Two removable lids close the top of a small robot's sealed hull. This part carries both and ties the hull's walls together.

- Datum: the hull's centre line; x across, y to the rear.
- Side walls: inner faces at x = ±120. Nose and tail skins end at y = -246 and 191. All are 5052 sheet.
- Foam gaskets 12 mm wide lie inside these half outlines, mirrored in x. Front: (97, -237), (114, -220), (114, -94); beyond it this gasket has a solid ear without screws, out to (114, -62), (101, -62) and (69, -94). Rear: (68, -92), (114, -46), (114, 141), (97, 158).
- M3 lid screws, each with an O-ring under its head to keep water out of the thread, run along each gasket's middle: at every corner, at most 85 mm apart, none at x = 0.
- Antenna sockets of 6.35 mm at (±108, 178).
- A motor unit of 107 × 86 mm passes the front hatch, a battery of 172 × 66 mm the rear one.
- Under 1 m of water the lids press down with 9.8 kPa.
- 100 a year.

One flat plate gives both gaskets a common face, with no joint for water to find. I cut it by laser from 4 mm 5052-H32, which welds to the walls and skins. At 240 × 437 mm it fills the hull's top from wall to wall.

The two openings follow the gaskets' inner edges, with 5 mm corners. They are 204 mm wide, and 119 and 226 mm long, so motor unit and battery pass. What remains is 18 mm of land along each side and a 26 mm bar between the hatches, enough for two gaskets side by side. Behind the rear hatch the plate is 45 mm deep and has two 6.5 mm antenna holes.

The spacing rule gives 12 screws in front and 16 at the rear. Their M3 threads are tapped straight into the plate in a jig. Four millimetres holds eight turns, so no nuts are needed inside.

CAD program (CadQuery, mm):

```python
"""Deck frame."""

import math
import cadquery as cq


def polar(centre, radius, angle):
    return (centre[0] + radius * math.cos(math.radians(angle)), centre[1] + radius * math.sin(math.radians(angle)))


def heading(a, b):
    return math.degrees(math.atan2(b[1] - a[1], b[0] - a[0]))


HULL_A, WALL = 123, 3
INSIDE_A = HULL_A - WALL
BELLY_Z, DECK_Z, SKIN = 96, 172, 1.5
NOSE = [(-247, DECK_Z), (-305, 137), (-250, BELLY_Z)]
TAIL = [(200, BELLY_Z), (242, 138), (192, DECK_Z)]  # the tail's facets
HULL_LINE = NOSE + TAIL
FRAME_T = 4  # the plate's thickness
GASKET_W = 12
LID_A, LID_FRONT, LID_REAR = 114, -237, 158
SEAM_Y, SEAM_A, SEAM_GAP, LID_CUT = -92, 68, 2, 17
LID_SCREW_PITCH = 85  # lid screws
ANTENNA_X = 108
ANTENNA_Y = 178


def inset(points, by, closed=True):
    """A line of straights moved to its left, which is inward if it runs anticlockwise."""
    moved = []
    for k, point in enumerate(points):
        before = heading(points[k - 1], point) if k or closed else heading(point, points[1])
        after = heading(point, points[(k + 1) % len(points)]) if k + 1 < len(points) or closed else before
        half = ((after - before + 180) % 360 - 180) / 2
        moved.append(polar(point, by / math.cos(math.radians(half)), before + half + 90))
    return moved


def both_sides(points):
    return points + [(-x, y) for x, y in points[::-1]]


CRANK = LID_A - SEAM_A
REAR_LID = both_sides([(SEAM_A, SEAM_Y), (LID_A, SEAM_Y + CRANK), (LID_A, LID_REAR - LID_CUT), (LID_A - LID_CUT, LID_REAR)])
FRONT_BAY = both_sides([(LID_A - LID_CUT, LID_FRONT), (LID_A, LID_FRONT + LID_CUT), (LID_A, SEAM_Y - SEAM_GAP)])


def screws_round(bay):
    """Lid screws along the middle of the gasket: one at each corner, and evenly between."""
    line, found = inset(bay, GASKET_W / 2), []
    for a, b in zip(line, line[1:] + line[:1]):
        count = math.ceil(math.dist(a, b) / LID_SCREW_PITCH)
        count += count % 2 == 0 and a[0] * b[0] < 0  # none at x = 0
        found += [polar(a, math.dist(a, b) * k / count, heading(a, b)) for k in range(count)]
    return found


def opening(bay):
    return cq.Workplane("XY").polyline(inset(bay, GASKET_W)).close().extrude(FRAME_T).edges("|Z").fillet(5)


FRAME_ENDS = (inset(HULL_LINE, SKIN, False)[0][0], inset(HULL_LINE, SKIN, False)[-1][0])
ANTENNAS = [(s * ANTENNA_X, ANTENNA_Y) for s in (-1, 1)]

frame = cq.Workplane("XY", origin=(0, FRAME_ENDS[0], 0)).box(
    2 * INSIDE_A, FRAME_ENDS[1] - FRAME_ENDS[0], FRAME_T, centered=(True, False, False)
)
for bay in (FRONT_BAY, REAR_LID):
    frame = frame.cut(opening(bay))

result = (
    frame.faces(">Z")
    .workplane(origin=(0, 0, FRAME_T))
    .pushPoints(screws_round(FRONT_BAY) + screws_round(REAR_LID))
    .hole(2 * 1.5)
    .pushPoints(ANTENNAS)
    .hole(2 * 3.25)
)
```
